Turned by a spanner, this sleeve closes the armour clamp of a cable gland at its front and carries the weather seal at its rear, on cable up to 14 mm. Measured forward from the face where it pushes a 20.4 mm ring flange with 7.9 kN, the gland's body has an M22 x 1 thread, 9.7 mm long, starting at 2.6 to 4.7 mm depending on the armour, then an O-ring of 1.5 mm cord in a 19.8 mm groove, centred 10.7 mm beyond the thread's start. At the rear a cap nut with an M22 x 1.25 thread and a smooth 20.5 mm chamber, 7.1 mm deep, squeezes a rubber tube (20.4 mm outside, 14.3 mm bore) that must close on cables down to 9 mm, neither turning nor touching a thread; outdoor use, 20,000 a year, all within a 32 mm circle.

Two threads, a spanner grip and a cable way share one axis, so I turn the sleeve from 25 mm hexagon brass bar and nickel plate it.

The front mouth is smooth, 22.2 mm across and 5.8 mm deep. It squeezes the O-ring cord by 20% and, with the armour at its thickest, still reaches 0.97 mm past the cord's crown. A lead-in protects the rubber. The thread behind it ends in an undercut, then comes the flat ledge that drives the ring. The undercut lies under the hexagon, where 7.9 kN on 147 mm² gives 54 MPa. The barrel is 24 mm across, so with the armour at its thickest the same force on the 72 mm² outside the thread gives 109 MPa.

The rear end is a plain nose, 20.3 mm across and 4.5 mm long. It enters the nut's chamber like a piston and shuts the rubber off from the thread. A deep seat in it narrows at 30° from 18.7 mm to the 14.5 mm cable way, which turns the rubber inward onto the cable and keeps it from rotating.

CAD program (OpenSCAD, mm):

```openscad
// Middle sleeve. z = 0 is its rear end and Z points forward; the ledge that pushes the ring, from which the brief measures, is at z = 19.

$fn = 96;
eps = 0.01;

FLATS = 25;
CORNERS = 27.3;
BARREL = 24;
HEX_ANGLE = 30;
HEX_SLOPE = tan(HEX_ANGLE);
HEX_CHAMFER = (CORNERS - BARREL) / 2 * HEX_SLOPE;
EDGE = 0.3;
BLEND = 0.4;
JOINT_D = 22;
BODY_CORE = 21;
UNDERCUT_D = 22.2;  // behind the inside thread
UNDERCUT_WIDTH = 1.5;
FUNNEL_ANGLE = 30;  // the outer seal's seat
FUNNEL_SLOPE = tan(FUNNEL_ANGLE);
SLEEVE_LENGTH = 36;
SLEEVE_THREAD = 8;
SLEEVE_NECK_D = 20.3;
SLEEVE_NECK = 4.7;
SLEEVE_HEX = 6;
NOSE = 4.5;  // a plain piston in the nut's chamber, which keeps the rubber out of the thread
MOUTH_D = 22.2;  // on the thickest wire this bore still reaches 0.9 past the O-ring's crown
MOUTH_DEPTH = 5.8;
LEAD_IN = 0.6;
LEDGE_DEPTH = 17;  // the ledge that drives the clamping ring
LEDGE_LAND = 0.6;
SLEEVE_BORE = 14.5;  // cable way
SLEEVE_SEAT_D = 18.7;  // the deep seat that turns the outer seal inward and keeps it from turning
THREAD_RISE = (JOINT_D - SLEEVE_NECK_D) / 2;
THREAD_END = NOSE + SLEEVE_THREAD;
HEX_Z = THREAD_END + SLEEVE_NECK;
LEDGE_Z = SLEEVE_LENGTH - LEDGE_DEPTH;
UNDERCUT_Z = LEDGE_Z + LEDGE_LAND;

// Outlines are lists of [diameter, z].
// The rounded corner between the neck and the hexagon's lower chamfer.
NECK_BLEND = [
    for (a = [180 : -10 : 90 + HEX_ANGLE])
        [SLEEVE_NECK_D + 2 * BLEND * (1 + cos(a)),
         HEX_Z + BLEND * (sin(a) - tan((90 - HEX_ANGLE) / 2))]
];

SLEEVE_OUTSIDE = [
    [SLEEVE_NECK_D, 0],
    [SLEEVE_NECK_D, NOSE],
    [JOINT_D, NOSE + THREAD_RISE],
    [JOINT_D, THREAD_END],
    [SLEEVE_NECK_D, THREAD_END + THREAD_RISE],
    each NECK_BLEND,
    [CORNERS, HEX_Z + (CORNERS - SLEEVE_NECK_D) / 2 * HEX_SLOPE],
    [CORNERS, HEX_Z + SLEEVE_HEX - HEX_CHAMFER],
    [BARREL, HEX_Z + SLEEVE_HEX],
    [BARREL, SLEEVE_LENGTH - EDGE / HEX_SLOPE],
    [BARREL - 2 * EDGE, SLEEVE_LENGTH]
];

SLEEVE_SEAT = [
    [SLEEVE_SEAT_D, -eps],
    [SLEEVE_SEAT_D, 0],
    [SLEEVE_BORE, (SLEEVE_SEAT_D - SLEEVE_BORE) / 2 / FUNNEL_SLOPE]
];

SLEEVE_INSIDE = [
    [SLEEVE_BORE, LEDGE_Z - EDGE],
    [SLEEVE_BORE + 2 * EDGE, LEDGE_Z],
    [BODY_CORE, LEDGE_Z],
    [BODY_CORE, UNDERCUT_Z],
    [UNDERCUT_D, UNDERCUT_Z],
    [UNDERCUT_D, UNDERCUT_Z + UNDERCUT_WIDTH],
    [JOINT_D, UNDERCUT_Z + UNDERCUT_WIDTH],
    [JOINT_D, SLEEVE_LENGTH - MOUTH_DEPTH],
    [MOUTH_D, SLEEVE_LENGTH - MOUTH_DEPTH],
    [MOUTH_D, SLEEVE_LENGTH - LEAD_IN],
    [MOUTH_D + 2 * LEAD_IN * HEX_SLOPE, SLEEVE_LENGTH],
    [MOUTH_D + 2 * LEAD_IN * HEX_SLOPE, SLEEVE_LENGTH + eps]
];

// The half section between an outline and the axis, turned into a solid.
module turned(outline) {
    rotate_extrude()
        polygon([
            [0, outline[0][1]],
            for (p = outline) [p[0] / 2, p[1]],
            [0, outline[len(outline) - 1][1]]
        ]);
}

module hexagon_bar(start, end) {
    translate([0, 0, start])
        linear_extrude(end - start)
            circle(r = FLATS / 2 / cos(30), $fn = 6);
}

module sleeve() {
    difference() {
        intersection() {
            hexagon_bar(-eps, SLEEVE_LENGTH + eps);
            turned(SLEEVE_OUTSIDE);
        }
        turned(concat(SLEEVE_SEAT, SLEEVE_INSIDE));
    }
}

sleeve();
```
